- Lower part of a cupboard door, 388 mm wide, with a band of glass above it. A second panel continues above the glass.
- Datum: x from the middle, z from the panel's foot, depth from its back face.
- Glass: 5 mm tempered, 378 wide, back flush with the panel's back. It shows from z = 355 upward and laps 35 mm behind the panel. It lies on foam tape, 1.5 mm thick and 1.0 when squeezed. Its holes, 9 mm across, are at x = ±50 and ±150, z = 337. No metal may touch it.
- Two bought hinges at z = 77 and 277: cup 35 across and 12 deep, centred at x = -173.5; two 3.5 mm screws at x = -164, 45 apart.
- Load: the whole door, about 40 N, may hang on one hinge; squeezing the tape takes about 200 N at each glass hole.
- Wiped daily. 3,000 a year.

Cups and glass both go in from the back, so the front stays plain and a router does all the work from one side. The 12 mm cup sets the thickness: 15 mm plywood leaves 3 mm in front of it.

The glass lies in a rebate along the upper edge. Its depth is 5 mm of glass plus 1 mm of squeezed tape, or 6 mm, which leaves 9 mm of panel. It is 380 mm wide and 36 high, so the glass has 1 mm of room at its edges.

Behind each hole in the glass I bore 5.5 mm for a threaded insert nut, 6 mm below the rebate's floor. A wood screw would be a poor way to set the tape's squeeze evenly; a machine screw in a nut can also be undone if the glass breaks.

The board is sawn 386 x 353 mm for 1 mm edging all round.

The part in OpenSCAD (millimetres):

```openscad
// Lower door panel.

$fn = 96;

board_t = 15;
band_t = 1;
pan_pilot = 2.5;
pan_depth = 12;
front_w = 388;
door_z = 63;
low_panel_h = 355;
pane_w = 378;
pane_t = 5;
tape_t = 1.5;
tape_squeeze = 0.5;
rebate_depth = pane_t + tape_t - tape_squeeze;
pane_lap = 35;
pane_room = 1;
pane_r = 3.5;
pane_screw_z = 18;
pane_screw_x = [-150, -50, 50, 150];
insert_l = 6;
insert_pilot = 5.5;
hinge_z = [140, 340, 750];
cup_d = 35;
cup_depth = 12;
cup_edge = 3;
cup_screws = 45;
cup_screw_back = 9.5;
cup_x = -front_w / 2 + cup_edge + cup_d / 2;
eps = 0.01;

// The two ends of a centred size.
function both(size) = [-size / 2, size / 2];

foot = door_z;
height = low_panel_h;
pane_edge = low_panel_h;

cups = [for (z = hinge_z) if (foot < z && z < foot + height) z - foot];

module pane_rebate() {
    r = pane_r + pane_room;
    translate([0, pane_edge, -eps])
        linear_extrude(rebate_depth + eps)
            offset(r = r) offset(delta = -r)
                square([pane_w + 2 * pane_room, 2 * (pane_lap + pane_room)], center = true);
}

module blind_hole(x, z, d, depth) {
    translate([x, z, -eps])
        cylinder(d = d, h = depth + eps);
}

module panel() {
    // Drawn flat, then stood up with the drilled face at y = 0
    rotate([90, 0, 0])
        difference() {
            translate([0, height / 2, board_t / 2])
                cube([front_w - 2 * band_t, height - 2 * band_t, board_t], center = true);

            pane_rebate();

            for (x = pane_screw_x)
                blind_hole(x, pane_edge - pane_screw_z, insert_pilot, rebate_depth + insert_l);

            for (z = cups) {
                blind_hole(cup_x, z, cup_d, cup_depth);
                for (dz = both(cup_screws))
                    blind_hole(cup_x + cup_screw_back, z + dz, pan_pilot, pan_depth);
            }
        }
}

panel();
```
